One track of a pool robot must be driven ahead and let go astern. This sliding dog does it, between a keyed seat on the drive shaft and a pinion that is free on it. Distances run inward from the pinion's face.

- Pinion: six saw teeth on its face, radius 7 to 11, 1.9 mm high, 40° wide, square on the driving side with 22° ramps behind.
- Seat: hub 11.5 mm across at 12.5, slightly thinner toward the pinion, where it ends at 0.3. Its face is at 12.5. Three jaws on it, radius 8 to 10.5 and 58° wide, reach to 7.3.
- Spring: 15 mm outside, pushes with 3 N, fitted length 8 mm from the seat's face.
- Chassis hole round it: 28.7 mm.
- Ahead the shaft turns clockwise, seen from the pinion, and the dog carries up to 1.5 N m. Astern it clicks over at 87 rpm and must clear the teeth fully.
- Wet, sandy and chlorinated.
- Yearly need: 30,000.

Ahead, the dog has to lock; astern, its own ramps must lift it. It is a disc 23 mm across and 2.5 mm thick, with saw teeth on one side and jaws on the other.

Six teeth match the pinion's. With 1.8 mm of overlap and 4 mm of width each, 167 N gives about 4 MPa if all six bear. Three jaws, 5.5 mm long, fit between those of the seat with 4° of play. They stop 2.5 mm from the seat's face, so the dog can rise past the 1.9 mm teeth before it touches. Driving at radius 9.25 keeps jaw friction low enough for the 22° ramps to lift the dog at a friction of 0.6.

The bore is round, 11.6 mm, and only guides. The disc's back lies where the spring has its 8 mm. Acetal suits wet sliding and repeated clicking. All shapes draw along the axis, so a simple two-part mould, parted at the disc, makes it.

CAD program (FreeCAD, mm):

```python
"""Clutch dog. Slides on the spring seat's hub and between its jaws; the spring keeps its teeth in the pinion's.
z runs outward along the shaft, toward the pinion, whose face lies at z = 100"""

import math
import FreeCAD as App
import Part
from FreeCAD import Vector

FINE = 0.6
SHAFT_FLAT_X = 86
DOG_TEETH, DOG_ANGLE, DOG_RAMP, DOG_LIFT, DOG_R = 6, 40, 22, 2, (7, 11)
DOG_X, DOG_DISC, DOG_TRAVEL, SPRING_SEAT, SEAT_HUB_D = 98, 2.5, 2.5, 1.5, 11.5
JAWS, JAW_ANGLE, JAW_R = 3, 58, (8, 10.5)  # by which the spring seat turns the dog
JAW_L = DOG_X - DOG_DISC - DOG_TRAVEL - SHAFT_FLAT_X - SPRING_SEAT

O, Z = Vector(0, 0, 0), Vector(0, 0, 1)


def lean(length, draft):
    return abs(length) * math.tan(math.radians(draft))


def sector(r0, r1, a0, a1, z):
    def at(r, a):
        return Vector(r * math.cos(math.radians(a)), r * math.sin(math.radians(a)), z)

    mid = (a0 + a1) / 2
    return Part.Wire([
        Part.Arc(at(r0, a0), at(r0, mid), at(r0, a1)).toShape(),
        Part.LineSegment(at(r0, a1), at(r1, a1)).toShape(),
        Part.Arc(at(r1, a1), at(r1, mid), at(r1, a0)).toShape(),
        Part.LineSegment(at(r1, a0), at(r0, a0)).toShape(),
    ])


def saw_teeth():
    """The clutch's teeth, on z = 0: a square face toward the clockwise side, and a ramp behind it."""
    ramp = Part.makeBox(40, 40, 10, Vector(-20, -20, 0))
    ramp.rotate(O, Vector(1, 0, 0), -DOG_RAMP)
    ramp.rotate(O, Z, DOG_ANGLE)
    tooth = Part.Face(sector(*DOG_R, 0, DOG_ANGLE, 0)).extrude(Vector(0, 0, DOG_LIFT - 0.1)).cut(ramp)
    return [tooth.rotated(O, Z, 360 * k / DOG_TEETH) for k in range(DOG_TEETH)]


def jaw(z0, z1):
    """One jaw of dog or spring seat, from its root at z0 to its tip, which has a lead-in."""
    def level(z, less):
        a = math.degrees(less / JAW_R[0])
        return sector(JAW_R[0] + less, JAW_R[1] - less, a, JAW_ANGLE - a, z)

    way = math.copysign(1, z1 - z0)
    taper = lean(z1 - z0, FINE)
    return Part.makeLoft([level(z0, 0), level(z1 - way * 0.3, taper), level(z1, taper + 0.3)], True, True)


back = DOG_X - DOG_DISC
disc = Part.makeCylinder(DOG_R[1] + 0.5, DOG_DISC, Vector(0, 0, back))
jaws = [jaw(back, back - JAW_L).rotated(O, Z, 360 * k / JAWS) for k in range(JAWS)]
teeth = [tooth.translated(Vector(0, 0, DOG_X)) for tooth in saw_teeth()]
dog = disc.multiFuse(jaws + teeth).removeSplitter()

bore_r = (SEAT_HUB_D + 0.1) / 2
dog = dog.cut(Part.makeCylinder(bore_r, DOG_DISC, Vector(0, 0, back)))
rim = [e for e in dog.Edges
       if e.isClosed() and abs(e.CenterOfMass.z - back) < 0.01 and abs(e.Curve.Radius - bore_r) < 0.01]
dog = dog.makeChamfer(0.3, rim)

result = dog
Part.show(result)
```
